- Stiffens the corner of a steered wheel's yoke, where an upright web, 15 thick and 148 wide at its top, meets the underside of a horizontal disc. One each side of the steering axis, the middle of its thickness 66 from it.
- Datum: that corner line. The disc reaches 79 out from the web in the middle, narrowing to 64 at 70 to either side.
- The wheel stands on the web's far side: 2.7 kN upward, 53 from the web's mid-plane, and up to 0.8 kN sideways at the floor, 256 below the disc.
- Between the two sits a gearbox and motor, 110 square, its top 76 below the disc. The gearbox flange is 152 across, its centre 131 below the disc.
- M8 screw heads under the disc lie 38 from the steering axis and 31 out from the web.
- 80 a year; both web and disc are S235.

Without help the web's top joint would take 2.7 x 0.053 + 0.8 x 0.256 = 0.35 kN m on a section of 148 x 15, or 63 MPa across the weld, changing with every turn. A triangular plate behind the joint gives it depth.

I make it 60 along the disc and 62 down the web. The lower tip then ends 14 above the top of the motor's square, and the upper one stays about 4 within the disc's edge. Plate of 8 mm S235 welds to both neighbours with the same filler and settings.

The two tips are cut off square, 8 wide. A sharp point would burn away under the arc, while a blunt end lets the weld run round it. There are no holes and no bends: the gusset is a single laser-cut outline, placed by its two straight edges. Its inner corner is square and would ride on a weld bead, so both gussets are tacked in while the joint of web and disc is still bare; that seam then stops at each face of a gusset.

The part in build123d (millimetres):

```python
"""Yoke gusset."""

from build123d import *

def outline(*corners):
    """A sketch through corners (x, y) or (x, y, radius)."""
    with BuildSketch() as sketch:
        points = [c[:2] for c in corners]
        area = sum(a[0] * b[1] - a[1] * b[0] for a, b in zip(points, points[1:] + points[:1]))
        Polygon(*(points if area > 0 else points[::-1]), align=None)
        for x, y, r in [c for c in corners if len(c) == 3]:
            fillet(sketch.vertices().sort_by_distance((x, y, 0))[0], r)
    return sketch.sketch


GUSSET_T = 8

with BuildPart() as part:
    extrude(outline((0, 0), (0, -62), (8, -62), (60, -8), (60, 0)), GUSSET_T)

result = part.part
```
